We need a slat for the fuel grate of a wood and charcoal grill. Eight of them lie side by side at 43 mm pitch. Air has to pass between them, but coals larger than 10 mm should stay on top.

Each slat lies across two bearers, 5 mm plates on edge whose centres are 350 mm apart. The bearers have V notches, 120 degrees wide, 33 mm across at the top and with 3 mm root radii. One end will be fixed in its notch; the other must be free, because the slat gets red hot.

The worst load is a 10 kg log across two slats at mid-span, so 49 N on one. The firebricks leave 542 mm in the slat's direction. The yearly number is 4800.

A flat strip would need locating and would be weak: 41 mm of 2 mm sheet has a section modulus of only 27 mm³. Folded once into a 120 degree V, the same strip has about 125 mm³ and finds its own place in the notches. The log then gives 49 N x 350 / 4 = 4.3 Nm, about 34 MPa.

The slat is 37 mm wide over its edges, which leaves gaps of 6 mm at the 43 mm pitch. Its outside bend radius is 4 mm, larger than the notch's root, so it bears on the flanks.

At 400 mm long it reaches 22 mm past each bearer. Growth of about 4 mm can't draw it out of the free notch, and there is ample room before the bricks.

I cut it from 2 mm stainless 304 by laser, fold it on the press brake with a 2 mm inside radius, and passivate it once it is welded in.

The part in FreeCAD (millimetres):

```python
"""Fuel slat."""

from math import cos, radians, sin

import FreeCAD as App
import Part
from FreeCAD import Vector

SHEET = 2
SLAT_L = 400
SLAT_W = 36
SLAT_BEND = 60


def polar(r, angle, x=0, y=0):
    return x + r * cos(radians(angle)), y + r * sin(radians(angle))


def vee(width, bend, t):
    """Middle line of a V whose rounded keel stands on z = 0."""
    half = radians(bend / 2)
    keel = 2 * t - 1.5 * t / cos(half)
    x, z = polar(width / 2 / cos(half), bend / 2, y=keel)
    return [(-x, z), (0, keel), (x, z)]


SLAT_FOLD = vee(SLAT_W, SLAT_BEND, SHEET)


def folded(fold, bend, t):
    """Section of a sheet folded along a middle line."""
    x, z = fold[-1]
    down = bend / 2 - 90  # square to the right-hand leg, towards its underside
    centre = 2 * t  # height of the bend's axis
    outer_x, outer_z = polar(2 * t, down, y=centre)
    inner_x, inner_z = polar(t, down, y=centre)
    under_x, under_z = polar(t / 2, down, x, z)
    upper_x, upper_z = polar(-t / 2, down, x, z)
    points = [
        Vector(outer_x, 0, outer_z),
        Vector(under_x, 0, under_z),
        Vector(upper_x, 0, upper_z),
        Vector(inner_x, 0, inner_z),
    ]
    right = Part.makePolygon(points)
    left = Part.makePolygon([Vector(-p.x, 0, p.z) for p in reversed(points)])
    outer = Part.Arc(
        Vector(-outer_x, 0, outer_z),
        Vector(0, 0, centre - 2 * t),
        Vector(outer_x, 0, outer_z),
    ).toShape()
    inner = Part.Arc(
        Vector(inner_x, 0, inner_z),
        Vector(0, 0, centre - t),
        Vector(-inner_x, 0, inner_z),
    ).toShape()
    return Part.Face(Part.Wire([outer] + right.Edges + [inner] + left.Edges))


section = folded(SLAT_FOLD, SLAT_BEND, SHEET)
section.translate(Vector(0, -SLAT_L / 2, 0))
result = section.extrude(Vector(0, SLAT_L, 0))
Part.show(result)
```
